- Closes the rear end of a low vehicle base, and is the hatch through which the battery comes out.
- Datum: vehicle middle and ground, seen from behind.
- Four M4 threads in welded posts at ±245, heights 75 and 162.
- Side covers end 258.5 from the middle, their faces flush with this part's. The bumper rail's top is at 51.5, and the top cover lies at 186.
- Battery: 310 wide, between heights 58 and 180.
- Charging block behind it: face 117 x 41 at height 110, two M4 threads 72 either side.
- A key switch at −160 and a push button at +160, both at height 120, for standard 22.3 mm panel holes.
- Must look as smooth as the painted covers beside it, in a dark colour.
- One per vehicle, 50 a year.

Everything that mounts here has its own thread or panel nut, so the part can be a flat sheet: 1.5 mm DC01, laser cut and powder coated, with no bends and no tooling.

It measures 516 x 134, from height 52 to 186. That leaves 0.5 mm to each side cover and to the bumper rail. Taking off this one sheet opens the full width between the posts, far more than the battery's 310, so I don't need a separate door with a frame and hinges.

The charger's window is 120 x 44, 1.5 clear all round its face, with 4.5 mm screw holes beside it. The four corner holes are 5.3 for M4, because they have to find threads in a welded frame. The button heads still cover them.

The model, in OpenSCAD:

```openscad
// Rear fascia.

$fn = 96;

SKIRT_Z = 52;
COVER_Z = 186;
SKIN = 1.5;
FASCIA_Y = 258;  // half width of the black end faces
BUTTON_HOLE = 22.3;  // IEC 60947-5-1 panel hole
CHARGER_Z = 110;
CHARGER_SIZE = [120, 44];
CHARGER_SCREWS = 72;
KEY_SWITCH = [-160, 120];
BRAKE_RELEASE = [160, 120];
POST_SCREW_Z = [75, 162];
END_POST_Y = 245;
BOTH = [-1, 1];
CLEAR_M4 = 4.5;
WIDE_M4 = 5.3;  // holes that must find a thread in a weldment
WINDOW_R = 2;

module rounded_rectangle(size, r) {
    offset(r = r)
        square([size[0] - 2 * r, size[1] - 2 * r], center = true);
}

module fascia_profile() {
    difference() {
        translate([-FASCIA_Y, SKIRT_Z])
            square([2 * FASCIA_Y, COVER_Z - SKIRT_Z]);

        translate([0, CHARGER_Z])
            rounded_rectangle(CHARGER_SIZE, WINDOW_R);

        for (at = [KEY_SWITCH, BRAKE_RELEASE])
            translate(at)
                circle(d = BUTTON_HOLE);

        for (s = BOTH)
            translate([s * CHARGER_SCREWS, CHARGER_Z])
                circle(d = CLEAR_M4);

        for (s = BOTH, z = POST_SCREW_Z)
            translate([s * END_POST_Y, z])
                circle(d = WIDE_M4);
    }
}

translate([0, 0, -SKIN])
    linear_extrude(height = SKIN)
        fascia_profile();
```
